This gear steers a truck's drive unit through 100 degrees each way and joins it to its slewing bearing; 200 are needed a year, greased. From the steering axis and the bearing's lower face, the turning inner ring has a 90 mm bore, a 73.5 mm outer radius and twelve M8 threads on a 112 mm circle, every second one for this gear, starting toward the pinion, and the outer ring must stay free; the gearbox's 232 mm flange seats 26 below, with a 70 mm spigot 5 high and six M10 screws on a 200 mm circle, 60, 110 and 155 degrees either side of the pinion. A module 2 pinion with 20 teeth runs 143 out with 570 N m at the gear, a 10 mm stop pin stands up 112 out, opposite the pinion with the wheel straight, and the wheel brings 6.6 kN upwards and 4.6 kN sideways at the floor, 300 below.

The pinion and its distance settle the teeth: 2 x 143 / 2 - 20 = 123. At 570 N m the tooth force is 570 / 0.123 = 4.6 kN. On a 24 mm wide rim, with a form factor of 0.45, that is 4600 / (24 x 2 x 0.45) = 213 MPa. Tempered 42CrMo4 carries it without later hardening, which could warp the ring. The blank is turned, drilled and tapped, and the teeth are hobbed.

A raised land of 67 mm radius stands 2 mm above the teeth, so the gear touches only the inner ring. A 6 mm spigot centres it in the 90 mm bore, and its own 70 mm bore centres the gearbox.

The sideways force tilts the joint with 4.6 x 0.3 = 1.4 kN m, about 8 kN on the worst of six M8 screws. Their heads are sunk 9 mm, so the gearbox flange lies flat. The gearbox screws into threads in the gear itself, and the stop pin is pressed into a 9.96 mm hole.

CAD program (CadQuery, mm):

```python
"""Ring gear. z = 0 is the gearbox's seat, 26 below the bearing's lower face; the pinion lies toward +x when the wheel is straight."""

import math
import cadquery as cq


def sin(angle):
    return math.sin(math.radians(angle))


def cos(angle):
    return math.cos(math.radians(angle))


def polar(radius, angles):
    return [(radius * cos(a), radius * sin(a)) for a in angles]


CLEAR = {3: 3.4, 4: 4.5, 5: 5.5, 6: 6.6, 8: 9, 10: 11, 12: 13.5, 16: 17.5}  # ISO 273 clearance holes
LEAD_IN = 0.5  # chamfer on the land's outer edge
MODULE = 2
RING_TEETH = 123
BACKLASH = 0.1
GEAR_Z, GEAR_W, GEAR_BORE = 274, 24, 70
SLEW_Z = 300
SLEW_BORE = 90
SLEW_LAND_R = 67
SLEW_INNER_R = 56
GEAR_BOLTS = polar(SLEW_INNER_R, range(0, 360, 60))
GEARBOX_BOLTS = polar(100, (60, 110, 155, 205, 250, 300))
GEAR_SINK = 9
SINK_D = 14
STOP_R = 112
STOP_HOLE = 9.96
GEAR_STOP = polar(STOP_R, (180,))[0]


def teeth(count):
    """The outline of an involute gear: 20 degrees, a tooth on +x."""
    pitch = MODULE * count / 2
    base, tip, root = pitch * cos(20), pitch + MODULE, pitch - 1.25 * MODULE
    middle = (root + tip) / 2

    def involute(r):
        return math.degrees(math.sqrt((r / base) ** 2 - 1) - math.acos(base / r))

    def half(r):
        return math.degrees((math.pi * MODULE / 2 - BACKLASH) / (2 * pitch)) + involute(pitch) - involute(r)

    def at(r, k, way):
        return cq.Vector(*polar(r, [360 * k / count + way * half(r)])[0])

    edges = []
    for k in range(count):
        edges += [
            cq.Edge.makeThreePointArc(at(root, k, -1), at(middle, k, -1), at(tip, k, -1)),
            cq.Edge.makeThreePointArc(at(tip, k, -1), at(tip, k, 0), at(tip, k, 1)),
            cq.Edge.makeThreePointArc(at(tip, k, 1), at(middle, k, 1), at(root, k, 1)),
            cq.Edge.makeThreePointArc(at(root, k, 1), at(root, k + 0.5, 0), at(root, k + 1, -1)),
        ]
    return cq.Wire.assembleEdges(edges)


web = SLEW_LAND_R + 10
bore, land, spigot = GEAR_BORE / 2, SLEW_Z - GEAR_Z, SLEW_BORE / 2 - 0.02
top = land + 6
fillet = 0.5
sag = fillet * (1 - cos(45))

hub = (
    cq.Workplane("XZ")
    .moveTo(bore + 1, 0)
    .lineTo(web, 0)
    .lineTo(web, GEAR_W)
    .lineTo(SLEW_LAND_R + fillet, GEAR_W)
    .threePointArc((SLEW_LAND_R + sag, GEAR_W + sag), (SLEW_LAND_R, GEAR_W + fillet))
    .lineTo(SLEW_LAND_R, land - LEAD_IN)
    .lineTo(SLEW_LAND_R - LEAD_IN, land)
    .lineTo(spigot + fillet, land)
    .threePointArc((spigot + sag, land + sag), (spigot, land + fillet))
    .lineTo(spigot, top - 1)
    .lineTo(spigot - 1, top)
    .lineTo(bore + 1, top)
    .lineTo(bore, top - 1)
    .lineTo(bore, 1)
    .close()
    .revolve(360, (0, 0), (0, 1))
    .faces("<Z")
    .workplane(origin=(0, 0, 0))
    .pushPoints(GEAR_BOLTS)
    .cboreHole(CLEAR[8], SINK_D, GEAR_SINK)
)

rim = (
    cq.Workplane("XY")
    .add(teeth(RING_TEETH))
    .toPending()
    .extrude(GEAR_W)
    .pushPoints([(0, 0)])
    .circle(web)
    .pushPoints(GEARBOX_BOLTS)
    .circle(10 / 2)
    .pushPoints([GEAR_STOP])
    .circle(STOP_HOLE / 2)
    .cutBlind(GEAR_W)
)

result = hub.union(rim)
```
